- Holds the swivel bearing of a front caster in a mower's housing.
- Datum: swivel axis at the housing's flat underside; z up, y rearward, in mm.
- Housing: a blind round pocket, 22 across at its mouth, narrowing 1° a side, 41 deep; pilot holes for 3.5 mm screws at ±12/29.
- Two acetal bushes for a 10 mm stem, one from each end: shank 13 across and 12 long, flange 18 × 2. Their outer faces must lie at z −5 and z +27, where the fork and the stem's clip stop.
- Load: 51 N upward, 16 off the axis, and 90 N sideways at z −70 when the wheel catches an edge.
- The stem turns without end and drops 8.
- Mud and water; 120,000 a year.

The sideways load sets the shape. With bush centres 16 mm apart, the two loads put (90 × 89 + 51 × 16) / 16 = 550 N on the lower bush. A tube held only by its plate would pass all of that through its root. Six ribs therefore reach to within 0.2 mm of the pocket, whose wall backs the tube over 20 mm of its height.

The tube is 19 mm across and bored 13 mm, which leaves 3 mm of wall round the pressed bushes. Its ends lie at z −3 and +25, so the 2 mm flanges end where fork and clip need them.

A 3 mm plate extends rearward to the two screws. PA6-GF30 keeps its grip on pressed bushes better than polypropylene would.

The mould parts at the plate. A core pin from each half meets in the middle of the bore, so each bush enters at the wide end of its taper.

The part in CadQuery (millimetres):

```python
"""Caster holder. Each z here is 110 more than in the brief: the housing's underside lies at FLOOR."""

import math
import cadquery as cq

CLEAR = 3.9
FLOOR = 110
HOLDER_Z = (107, 135)
HOLDER_EARS = [(12, 29), (-12, 29)]
DOME_D = 22


def slope(degrees):
    return math.tan(math.radians(degrees))


def post(d, z0, z1, draft=0.5):
    """A round post or pin, d across at z0, narrowing toward z1."""
    high = abs(z1 - z0)
    cone = cq.Solid.makeCone(
        d / 2, d / 2 - high * slope(draft), high, cq.Vector(0, 0, z0), cq.Vector(0, 0, math.copysign(1, z1 - z0))
    )
    return cq.Workplane(obj=cone)


def make_caster_holder():
    foot, top = HOLDER_Z
    holder = (
        cq.Workplane("XY", origin=(0, 0, foot))
        .polyline([(-16, -16), (16, -16), (19, 35), (-19, 35)])
        .close()
        .extrude(FLOOR - foot)
        .edges("|Z and <Y")
        .fillet(15)
        .edges("|Z and >Y")
        .fillet(6)
    )
    holder = holder.union(post(19, FLOOR, top, 0.6))
    ribs = (
        cq.Workplane("XY", origin=(0, 0, FLOOR))
        .polarArray(DOME_D / 2 - 2.2, 0, 360, 6)
        .rect(4, 2)
        .extrude(top - 5 - FLOOR, taper=1)
    )
    holder = holder.union(ribs)
    for end in HOLDER_Z:
        holder = holder.cut(post(13, end, (foot + top) / 2, 0.55))
    ears = (
        cq.Workplane("XY", origin=(0, 0, foot))
        .pushPoints(HOLDER_EARS)
        .circle(CLEAR / 2)
        .extrude(FLOOR - foot)
    )
    return holder.cut(ears)


result = make_caster_holder()
```
